- Job: carries the shade's name and number under a lipstick case, and hides the moulding gate there.
- It sticks to the flat underside of a clear acrylic base. The underside is a square with slightly bowed sides, 21.4 mm across flats, with a 0.4 mm round along its edge.
- At the centre is a gate mark: a dimple 2.8 mm wide, with a pip that doesn't stand above the surface.
- The print needs at least 15 mm of width.
- The case stands on this label, slides on shelves and rubs in a handbag.
- 2,000,000 a year, in many shades.

This is a disc of self-adhesive PET film, 17 mm in diameter and 0.1 mm thick, cut on a steel-rule die. Film suits a face that the case stands and slides on.

A disc needs no turning to line up with the square base. At 17 mm it gives the print 2 mm more than it asks for and covers the 2.8 mm gate dimple with plenty to spare. The flat part of the underside reaches 21.4 / 2 − 0.4 = 10.3 mm from the centre at its nearest, so 1.8 mm stays free all round. A label stuck on slightly off centre still doesn't lap over the rounded edge, where it would start to peel.

The model, in FreeCAD:

```python
"""Label."""

import FreeCAD as App
import Part
from FreeCAD import Vector

LABEL_D, LABEL_T = 17, 0.1

label = Part.makeCylinder(LABEL_D / 2, LABEL_T)

result = label
Part.show(result)
```
